One piece must close the front of a pool vacuum's dry motor chamber against 3 m of water, pass the pump's 95 L/min to the rear, and carry the removable canister. From the canister's rim, its bore shrinks from 155 mm to 150.2 mm at 37 mm ahead and takes an O-ring of 146 x 2.5 mm; the pump's cover closes on a face 34.3 mm ahead, with four screws, 46 mm above and below the shaft and 30 mm to either side; and the chamber, of 79 mm bore and centred 12.5 mm below the shaft, seals on a face 19 mm ahead with an O-ring of 77 x 2.5 mm and six screws at 47.5 mm radius. A motor mount with a 16 mm nose and its O-ring sits on four screws at 25.5 mm radius, 9.5 mm ahead, a battery cover on three, two locking knobs with 6 mm stems stand at top and bottom, 8 mm ahead, and four long screws at 69 mm radius tie on the rear housing; 30,000 a year, in sun and chlorine.

Dry and wet zones nest, so the piece is a bulkhead inside a ring, joined by six guide vanes 2 mm thick. Between them the water passes to the rear, and the vanes also straighten it.

The bulkhead is 3 mm thick. It rests on the chamber's flange outside the O-ring's seat, from 42.7 mm radius, and over that 0.03 N/mm² bends it to 1.26 × 0.03 × (42.7/3)² = 7.7 MPa as a plain disc. The hole for the motor's nose may double that, which ASA still bears. The chamber's screws sit outside its O-ring, and the pump cover's screw holes end short of the dry side, so no screw can leak inward.

The ring's front end carries the canister's O-ring at 146.3 mm, a squeeze of 11%. L-shaped ribs behind it steady the canister, and a key lets it on one way only.

Each knob's boss has a seat for an O-ring under a 20 degree lead-in. Four slides in the mould form ribs and bosses.

The model, in CadQuery:

```python
"""Chamber cover. The dry chamber's front wall, joined by guide vanes to the spigot that carries the canister.

Z runs rearward along the shaft from the canister's rim, so the vacuum's nozzle lies toward -z; x is up."""

from math import cos, radians, sin, tan
import cadquery as cq

WALL = 2.2
DRAFT = 0.6
PLAY = 0.2
PILOT_D = 2.4
BOSS_D = 6.4
RIM_BORE = 77.5
SEAL_BORE = 75.1
SEAL_LENGTH = 37
PUMP_REAR = -34.3
TIE_R = 69
TIE_ANGLES = (56, 119, 241, 304)
PUMP_SCREWS = ((46, 0), (-46, 0), (0, 30), (0, -30))  # they hold the pump cover close to the impeller's vanes against the pump's own pressure
SEAL_R = 73.15
SEAL_LAND = -31
IMPELLER_D = 36
BULKHEAD_FRONT, BULKHEAD_REAR = -22, -19
SHOULDER_R, FLANGE_Z, SHOULDER_Z = 80.5, 0.12, 3
GUIDE_Z, KEY_Y = -13, -32
LOCK_Z = -8
LOCK_SEAT = 72
LOCK_TOP = 83.3
LOCK_BOSS_D = 12
LUG_HALF = 2.5
KNOB_STEM = 6
KNOB_CORD = 2
GLAND_R, GLAND_LEAD, GLAND_ANGLE = KNOB_STEM / 2 + 0.78 * KNOB_CORD, 1.4, 20  # the lead-in's mouth is wider than the free ring
GLAND_TOP, GLAND_MOUTH = LOCK_TOP - GLAND_LEAD, GLAND_R + GLAND_LEAD * tan(radians(GLAND_ANGLE))
CHAMBER_X = -12.5
CHAMBER_R = 39.5
CHAMBER_SCREW_R = 47.5
CHAMBER_SCREW_ANGLES, DOWEL_D = (26, 88, 150, 210, 272, 334), 3  # uneven, so that the chamber fits one way only
MOTOR_FACE = -6.5
MOUNT_THICK, MOUNT_SCREW_R, MOUNT_SCREW_ANGLES = 3, 25.5, (68, 108, 252, 292)
NOSE_D, NOSE_STEP, NOSE_BORE, NOSE_CORD = 16, -16.5, 18.4, 1.5  # the mount's nose passes the bulkhead in an O-ring 16 x 1.5
PACK_EAR_Z = -11
PACK_SCREWS = ((-18, 29), (-18, -29), (-47, 0))


def slope(length, draft=DRAFT):
    return abs(length) * tan(radians(draft))


def polar(r, angle):
    return r * cos(radians(angle)), r * sin(radians(angle))


def block(x0, x1, y0, y1, z0, z1):
    return cq.Workplane("XY").box(x1 - x0, y1 - y0, z1 - z0, centered=False).translate((x0, y0, z0))


def turned(*profile):
    """A profile of (radius, z) turned about Z."""
    return cq.Workplane("XZ").polyline(profile).close().revolve(360, (0, 0, 0), (0, 1, 0))


def post(d, z0, z1, draft=DRAFT):
    """Round, d across at z0, narrowing toward z1."""
    return turned((0, z0), (d / 2, z0), (d / 2 - slope(z1 - z0, draft), z1), (0, z1))


def raised(x0, x1, y0, y1, z0, z1, draft=DRAFT):
    """A rectangle at z0, narrowing toward z1."""
    middle = ((x0 + x1) / 2, (y0 + y1) / 2, z0)
    return cq.Workplane("XY", origin=middle).rect(x1 - x0, y1 - y0).extrude(z1 - z0, taper=draft)


def across(half, *corners):
    """An outline of (x, z), from y = -half to half."""
    return cq.Workplane("XZ").polyline(corners).close().extrude(half, both=True)


def flanks(half, z0, z1, draft=DRAFT):
    """All between two drafted planes, 2 x half apart in y at z0."""
    top = half - slope(z1 - z0, draft)
    return cq.Workplane("YZ").polyline([(-half, z0), (half, z0), (top, z1), (-top, z1)]).close().extrude(150, both=True)


def spin(angle):
    return cq.Location((0, 0, 0), (0, 0, 1), angle)


def at(places, tool):
    """Copies of a tool at points or locations."""
    return cq.Workplane("XY").pushPoints(places).eachpoint(lambda place: tool.val().moved(place))


LOCKS = [spin(angle) * cq.Location((0, 0, LOCK_Z), (0, 1, 0), 90) for angle in (0, 180)]  # z outward, x toward the nozzle


def lock_boss(r, rear, z0, z1):
    """Round toward the nozzle, and running square to the rim."""
    x, y = r * sin(radians(DRAFT)), r * cos(radians(DRAFT))
    half = slope(r / sin(radians(DRAFT)) + rear)
    return (
        cq.Workplane("XY", origin=(0, 0, z0))
        .moveTo(-rear, -half)
        .lineTo(x, -y)
        .threePointArc((r, 0), (x, y))
        .lineTo(-rear, half)
        .close()
        .extrude(z1 - z0, taper=DRAFT)
    )


CHAMBER_SCREWS = [(CHAMBER_X + polar(CHAMBER_SCREW_R, a)[0], polar(CHAMBER_SCREW_R, a)[1]) for a in CHAMBER_SCREW_ANGLES]
MOUNT_SCREWS = [polar(MOUNT_SCREW_R, a) for a in MOUNT_SCREW_ANGLES]
MOUNT_Z = MOTOR_FACE - MOUNT_THICK


def bore_r(z):
    return RIM_BORE + (RIM_BORE - SEAL_BORE) * z / SEAL_LENGTH


def guide_ribs():
    """L-shaped ribs that steady the canister on the spigot, on the +y side."""
    rim = lambda z, gap=0.4: (bore_r(z) - gap, z)
    z0, z1, z2, z3 = -29.5, GUIDE_Z - 1, GUIDE_Z + 1, 0.5
    y, x = polar(75, 36)[1], polar(75, 75)[0]
    side = (
        cq.Workplane("YZ")
        .polyline([(13, z1), (y - 0.6, z1), (y - 0.6, -40), (y, -40), (y, 1), (y - 1.6, 1), (y - 1.6, z2), (13, z2)])
        .close()
        .extrude(90)
    )
    top = (
        cq.Workplane("XZ")
        .polyline([(-50, z1), (x - 1.9, z1), (x - 1.9, -40), (x, -40), (x, z2), (-50, z2)])
        .close()
        .extrude(-90)
    )
    return [
        turned(rim(z0, 2.6), rim(z0, 1.1), rim(z1, 1.1), rim(z1), rim(z3), rim(z3, 2.6)).intersect(side),
        turned(rim(z0, 2.6), rim(z0), rim(z3), rim(z3, 2.6)).intersect(top),
    ]


front, rear = BULKHEAD_FRONT, BULKHEAD_REAR
inside, land = SEAL_R - WALL, SEAL_LAND
cover = turned(
    (inside + 0.2, PUMP_REAR), (SEAL_R, PUMP_REAR), (SEAL_R, land), (bore_r(land) - 0.4, land), (bore_r(land) - 0.4, land + 1.8), (bore_r(land) - 1.6, land + 1.8),
    (RIM_BORE - 1.8, -0.06), (SHOULDER_R, FLANGE_Z), (SHOULDER_R, SHOULDER_Z), (SHOULDER_R - WALL - PLAY, SHOULDER_Z), (SHOULDER_R - WALL - PLAY - 0.4, SHOULDER_Z + 4),
    (SHOULDER_R - 4.4, SHOULDER_Z + 4), (SHOULDER_R - 4.6, SHOULDER_Z), (RIM_BORE - 3.9, SHOULDER_Z), (RIM_BORE - 4.1, 0), (inside, rear),
)
for rib in guide_ribs():
    cover = cover.union(rib).union(rib.mirror("XZ"))
key = block(-76, -66, KEY_Y - 1.6, KEY_Y + 1.6, -3, 1).intersect(turned((75, -3), (79.5, -3), (79.5, 1), (75, 1)))
cover = cover.union(key)

# bosses of the locks, each with a stop lug
boss = lock_boss(LOCK_BOSS_D / 2, 1 - LOCK_Z, LOCK_SEAT + 1.5, LOCK_TOP).intersect(block(LOCK_Z - FLANGE_Z, 9, -9, 9, 70, 90))
lug = block(LOCK_Z, -GLAND_MOUTH - 0.1, -LUG_HALF, LUG_HALF, LOCK_TOP, LOCK_TOP + 2.6)
seat = (6.5, LOCK_SEAT), (LOCK_Z - SHOULDER_Z, LOCK_SEAT + 0.15)
floor = GLAND_TOP - 1.15 * KNOB_CORD


def lip(angle):
    """A point of the gland's rounded lip, of radius 1."""
    start = GLAND_TOP - tan(radians(GLAND_ANGLE / 2))
    return GLAND_R + 1 - cos(radians(angle)), start + sin(radians(angle))


# the O-ring brakes the knob's stem, and springs the knob's detent against the canister
knob_gland = (
    cq.Workplane("XZ")
    .moveTo(0, floor)
    .lineTo(GLAND_R, floor)
    .lineTo(*lip(0))
    .threePointArc(lip(GLAND_ANGLE / 2), lip(GLAND_ANGLE))
    .lineTo(GLAND_MOUTH, LOCK_TOP)
    .lineTo(0, LOCK_TOP)
    .close()
    .revolve(360, (0, 0, 0), (0, 1, 0))
)
cover = (
    cover.union(at(LOCKS, boss))
    .union(at(LOCKS, lug))
    .union(at(LOCKS, across(6, *seat, (LOCK_Z - SHOULDER_Z, LOCK_SEAT + 2), (6.5, LOCK_SEAT + 2))))
    .cut(at(LOCKS, across(6, *seat, (LOCK_Z - SHOULDER_Z, 65), (6.5, 65))))
    .cut(at(LOCKS, post(KNOB_STEM + 0.5, LOCK_TOP, LOCK_SEAT - 1)))
    .cut(at(LOCKS, knob_gland))
)

# core the locks' bosses from the rear
pocket = raised(LOCK_SEAT + 1.9, SHOULDER_R - WALL + 0.1, -4, 4, SHOULDER_Z + 4, -3, 1)
cover = cover.cut(at([spin(0), spin(180)], pocket))

# bulkhead and the pilot for the chamber
pilot = turned((CHAMBER_R - 2.3, rear), (CHAMBER_R - PLAY, rear), (CHAMBER_R - PLAY - 0.05, rear + 4.2), (CHAMBER_R - 0.8, rear + 5), (CHAMBER_R - 2.2, rear + 5))
dowel = turned((0, rear), (DOWEL_D / 2, rear), (DOWEL_D / 2 - 0.05, rear + 4), (DOWEL_D / 2 - 0.6, rear + 5), (0, rear + 5))
cover = (
    cover.union(post(2 * CHAMBER_SCREW_R + 8, rear, front).translate((CHAMBER_X, 0, 0)))
    .union(pilot.translate((CHAMBER_X, 0, 0)))
    .union(dowel.translate((CHAMBER_X + CHAMBER_SCREW_R, 0, 0)))
)

# guide vanes
vane = raised(IMPELLER_D / 2 + 8, inside + 1, -1, 1, rear, PUMP_REAR)
cover = cover.union(at([spin(a) for a in (0, 180, *TIE_ANGLES)], vane))

# tubes for the tie screws
ties = [spin(a) * cq.Location((TIE_R, 0, 0)) for a in TIE_ANGLES]
web = across(2, (0, rear), (3, rear), (5.2, SHOULDER_Z), (0, SHOULDER_Z)).intersect(flanks(1.6, rear, SHOULDER_Z))
for z in (PUMP_REAR, SHOULDER_Z):
    cover = cover.union(at(ties, post(7.4, rear, z)))
cover = cover.union(at(ties, web))
for z in (PUMP_REAR, SHOULDER_Z):
    cover = cover.cut(at(ties, post(3.9 + 2 * slope(z - rear), z, rear)))

# gland of the motor mount, flared so that water sweeps its nose
collar, gland, bore, nose = MOUNT_Z - 3, NOSE_STEP - 1.4 * NOSE_CORD, NOSE_BORE / 2, NOSE_D / 2 + PLAY
cover = cover.union(post(NOSE_BORE + 2 * WALL, rear, collar)).cut(
    turned((0, front), (nose + 2.4, front), (nose, front + 1.8), (nose + 0.02, gland), (bore - 0.02, gland), (bore + 0.02, collar - 1.5), (bore + 0.55, collar), (0, collar))
)

for points, top in ((MOUNT_SCREWS, MOUNT_Z), (PACK_SCREWS, PACK_EAR_Z)):
    cover = cover.union(at(points, post(BOSS_D, rear, top))).cut(at(points, post(PILOT_D, top, rear - 1)))

# outside the O-ring
cover = cover.union(at(CHAMBER_SCREWS, post(BOSS_D, front, front - 4))).cut(at(CHAMBER_SCREWS, post(PILOT_D, rear, front - 4, 0)))

# posts for the pump cover; their holes end short of the dry side
cover = cover.union(at(PUMP_SCREWS, post(BOSS_D, rear, PUMP_REAR))).cut(at(PUMP_SCREWS, post(PILOT_D, PUMP_REAR, front)))

result = cover
```
